- Stiffens the side wall of a foot support where it hangs from its pedal hub. Fits left and right; 1,600 a year.
- Datum: the pedal axis, with sizes toward the toe, then up.
- Wall: 3.04 mm steel. The doubler lies on its foot side.
- Hub spigot: 44.8 mm round at (0, 0), passing through.
- The wall's bend into the sole starts 74 below the axis.
- An M8 pivot bolt for the calf guide passes at (-38, -15).
- The tip of an M6 screw reaches 2 mm past the wall. It swings 44 from that bolt, from 55° to 85° below level on the toe side.
- Load: 1,000 N down on the sole, 65 mm to the side of the wall.

The foot stands beside the hub, not under it, so the wall is bent with 65 N m. If about 100 mm of its width works, 3.04 mm of steel alone sees 420 MPa, above the yield of S355. With a 4.76 mm plate beside it the stress falls to about 137 MPa, even if the two bend separately.

The plate is 166 mm long at the bottom and narrows to a 26.5 mm radius round the hub, so it gathers load from a long stretch of wall and leads it into the hub. It ends 72 below the axis, clear of the bend.

A 45 mm hole takes the spigot, which can then be welded to wall and doubler together. A 9 mm hole clears the pivot bolt, and a 7.6 mm curved slot clears the swinging screw; the wall itself does the guiding and stopping.

The piece is flat and laser-cut, with no hand: turned over, it fits the other foot.

The part in CadQuery (millimetres):

```python
"""Shell doubler."""

import math
import cadquery as cq

PLATE = 4.76
CLEAR = {3: 3.4, 4: 4.5, 5: 5.5, 6: 6.6, 8: 9}
STOP_SLOT = 6.6
HUB_HOLE = 45
DOUBLER_LINE = ((-60, -66, 6), (94, -66, 6), (94, -24, 6), (0, 0, 26.5), (-48, -14, 10))
STAY_PIVOT = (-38, -15)
STAY_RANGE = (95, 125)
STAY_TAIL = 44


def polar(r, angle, centre=(0, 0)):
    return (centre[0] + r * math.cos(math.radians(angle)), centre[1] + r * math.sin(math.radians(angle)))


def tangents(circles):
    """The straights of a closed line led round circles (x, y, r): r > 0 turns left, r < 0 right."""
    spans = []
    for a, b in zip(circles, [*circles[1:], circles[0]]):
        way = math.degrees(math.atan2(b[1] - a[1], b[0] - a[0]) - math.asin((b[2] - a[2]) / math.dist(a[:2], b[:2])))
        spans.append((polar(a[2], way - 90, a), polar(b[2], way - 90, b)))
    return spans


def outline(circles):
    """A closed wire of straights and tangent arcs."""
    spans = tangents(circles)
    line = cq.Workplane("XY").moveTo(*spans[0][0])
    for k, (_, end) in enumerate(spans):
        onward = spans[(k + 1) % len(spans)][0]
        line = line.lineTo(*end).tangentArcPoint(onward, relative=False)
    return line.close()


def stay_slot(width):
    start, middle, end = (STAY_RANGE[0] + 0.35, sum(STAY_RANGE) / 2, STAY_RANGE[1] - 0.35)
    outer, inner = -STAY_TAIL - width / 2, -STAY_TAIL + width / 2
    return (  # clears the calf guide's swinging screw, which the wall stops
        cq.Workplane("XY")
        .moveTo(*polar(outer, start, STAY_PIVOT))
        .threePointArc(polar(outer, middle, STAY_PIVOT), polar(outer, end, STAY_PIVOT))
        .tangentArcPoint(polar(inner, end, STAY_PIVOT), relative=False)
        .threePointArc(polar(inner, middle, STAY_PIVOT), polar(inner, start, STAY_PIVOT))
        .tangentArcPoint(polar(outer, start, STAY_PIVOT), relative=False)
        .close()
    )


doubler = (  # leads the foot's overhang into the hub
    outline(DOUBLER_LINE)
    .moveTo(0, 0)
    .circle(HUB_HOLE / 2)
    .moveTo(*STAY_PIVOT)
    .circle(CLEAR[8] / 2)
    .extrude(PLATE)
    .cut(stay_slot(STOP_SLOT + 1).extrude(PLATE))
)

result = doubler
```
